- The ring in a gripper's half that locking balls grip to pull it onto a robot. Heights are from its robot-side face.
- Balls: twelve of 15 mm, forced outward. Tight, their centres lie at 50.2 mm radius and +14.85 mm. They must also catch the ring when it is still 1.5 mm away.
- Required: 18 kN of pull from about 15 kN of total radial push, greased; 23 kN at most.
- A 105.8 mm nose enters first, up to 2 mm off centre.
- Aluminium body: 149 mm H7 pocket; six M10 screws from behind on a 134 mm circle, reaching 17.2 mm in; one 10 mm dowel on the same circle.
- Two 9.99 mm guide pins, opposite each other on a 133 mm circle, each with 8.3 kN sideways. They must not bind.
- Any ring must suit any robot half.
- 300 a year.

What matters here is the shoulder under the balls. It slopes 34° to the face where they bear. With friction of 0.08, 15 kN of radial push gives 15 / tan 38.6° = 18.8 kN of pull.

The seat is hollow, with a 15 mm radius round the 7.5 mm of the ball, which spreads the contact. Ahead of it, a 45° entry rounded to 4 mm catches balls while the ring is still away. Behind it, the bore opens to 117 mm, clear of the balls at 115.4 mm.

The ring is 16MnCr5: turned and tapped soft, case hardened, ground and nickel plated. One dressed wheel grinds bore and seat together, so all rings match.

The 106 mm bore has a 3.5 mm lead-in for the nose. The guide pins enter 10 mm holes ground to H5; the second is 0.2 mm longer along the radius, so small errors in spacing can't jam them. The M10 threads run through the 21 mm thickness.

CAD program (build123d, mm):

```python
"""Lock race."""

import math
from build123d import *

def tan(degrees):
    return math.tan(math.radians(degrees))


def cos(degrees):
    return math.cos(math.radians(degrees))


def sin(degrees):
    return math.sin(math.radians(degrees))


def along(point, length, slope):
    """The (radius, z) that lies so far on, at a slope from the plane of the faces."""
    return point[0] + length * cos(slope), point[1] + length * sin(slope)


def spaced(first, count):
    return [first + k * 360 / count for k in range(count)]


M10 = (10, 1.5, 8.5)
DRILL_POINT = 140
EDGE = 0.5  # broken edges and the mouths of holes
THREAD_MOUTH = 0.2
LEAD = 1  # lead-in of pilots and seats
TIE_R, TIE_ANGLES = 67, spaced(15, 6)  # the screws that hold the race
DOWEL_PLAY = 0.05
COUPLING_D = 106
BALL_D = 15
BALL_Z = 15
BALL_HOLE_D = 15.1
BALL_SHIFT = (BALL_HOLE_D - BALL_D) / 2  # under load a ball lies against the front of its hole in the robot half's nose
BALL_OUT_R = 50.2  # radius of the balls' centres with the tool tight
PIN_R, PIN_ANGLES = 66.5, spaced(102, 2)
PIN_D = 10
PIN_SLOT = 0.2  # the race's second hole is longer by this along the radius, so that the pins can't bind
RACE_D, RACE_T, RACE_PLAY, RACE_GAP = 149, 21, 0.05, 0.2  # the race stays just clear of the face round the robot half's nose, from which BALL_Z counts
RACE_LEAD, RACE_RELIEF_D = 3.5, 117
RACE_DOWEL_ANGLE = 165
RACE_DOWEL_D = 10
RACE_ANGLE, RACE_SEAT_ROUND, RACE_SEAT_SLOPES = 34, 15, (31.5, 50)
RACE_ENTRY_SLOPE, RACE_ENTRY_ROUND, RACE_FLAT = 45, 4, 0.05
RACE_CONTACT = along((BALL_OUT_R, BALL_Z + BALL_SHIFT - RACE_GAP), BALL_D / 2, RACE_ANGLE - 90)
SEAT_START = along(along(RACE_CONTACT, -RACE_SEAT_ROUND, RACE_ANGLE - 90), RACE_SEAT_ROUND, RACE_SEAT_SLOPES[0] - 90)
SEAT_CORNER = along(SEAT_START, RACE_SEAT_ROUND * tan((RACE_SEAT_SLOPES[1] - RACE_SEAT_SLOPES[0]) / 2), RACE_SEAT_SLOPES[0])
ENTRY_CORNER = along(SEAT_START, -RACE_FLAT - RACE_ENTRY_ROUND * tan((RACE_ENTRY_SLOPE - RACE_SEAT_SLOPES[0]) / 2), RACE_SEAT_SLOPES[0])
RACE_TRACK = [  # (radius, z, round), from the relief to the bore
    (RACE_RELIEF_D / 2, SEAT_CORNER[1] + (RACE_RELIEF_D / 2 - SEAT_CORNER[0]) * tan(RACE_SEAT_SLOPES[1])),
    (*SEAT_CORNER, RACE_SEAT_ROUND),
    (*ENTRY_CORNER, RACE_ENTRY_ROUND),
    (COUPLING_D / 2, ENTRY_CORNER[1] - (ENTRY_CORNER[0] - COUPLING_D / 2) * tan(RACE_ENTRY_SLOPE))]


def half_section(*points):
    """Half of a turned section through (radius, z) corners; a third number rounds that corner."""
    with BuildSketch() as section:
        with BuildLine():
            Polyline(*[p[:2] for p in points], close=True)
        make_face()
        for r, z, radius in (p for p in points if len(p) == 3):
            fillet(section.vertices().sort_by_distance((r, z))[0], radius)
    return Plane.XZ * section.sketch


def point_length(d, point=DRILL_POINT):
    return d / 2 / tan(point / 2)


def hole(*steps, mouth=0, point=180, root=0):
    """The room of a stepped hole that goes down from z = 0; steps: (diameter, depth)."""
    first = steps[0][0] / 2
    points, top = [(0, 0), (first + mouth, 0)], mouth
    for d, depth in steps:
        points += [(d / 2, -top), (d / 2, -depth)]
        top = depth
    points.append((0, -top - round(point_length(steps[-1][0], point), 3)))
    if root:
        points[3] += (root,)
    with BuildPart() as room:
        revolve(half_section(*dict.fromkeys(points)), Axis.Z)
    return room.part


def on_circle(radius, angles, z, up=True):
    """Places on a bolt circle, on a face that looks up or down."""
    return [Rot(0, 0, a) * Pos(radius, 0, z) * Rot(0 if up else 180, 0, 0) for a in angles]


def cut(room, places):
    with Locations(*places):
        add(room, mode=Mode.SUBTRACT)


r, bore, relief = (RACE_D - RACE_PLAY) / 2, COUPLING_D / 2, RACE_RELIEF_D / 2
with BuildPart() as race:
    revolve(half_section(
        (bore + RACE_LEAD, 0), (r - EDGE, 0), (r, EDGE), (r, RACE_T - LEAD), (r - LEAD, RACE_T),
        (relief, RACE_T), *RACE_TRACK, (bore, RACE_LEAD)), Axis.Z)
    # A hole and a slot for the guide pins
    cut(hole((PIN_D, RACE_T), mouth=EDGE), on_circle(PIN_R, PIN_ANGLES, 0, up=False))
    with BuildSketch():
        with Locations(*on_circle(PIN_R, PIN_ANGLES[1:], 0)):
            SlotCenterToCenter(PIN_SLOT, PIN_D)
    extrude(amount=RACE_T, mode=Mode.SUBTRACT)
    cut(hole((M10[0], RACE_T), mouth=THREAD_MOUTH), on_circle(TIE_R, TIE_ANGLES, RACE_T))
    cut(hole((RACE_DOWEL_D + DOWEL_PLAY, RACE_T), mouth=EDGE), on_circle(TIE_R, [RACE_DOWEL_ANGLE], RACE_T))

result = race.part
```
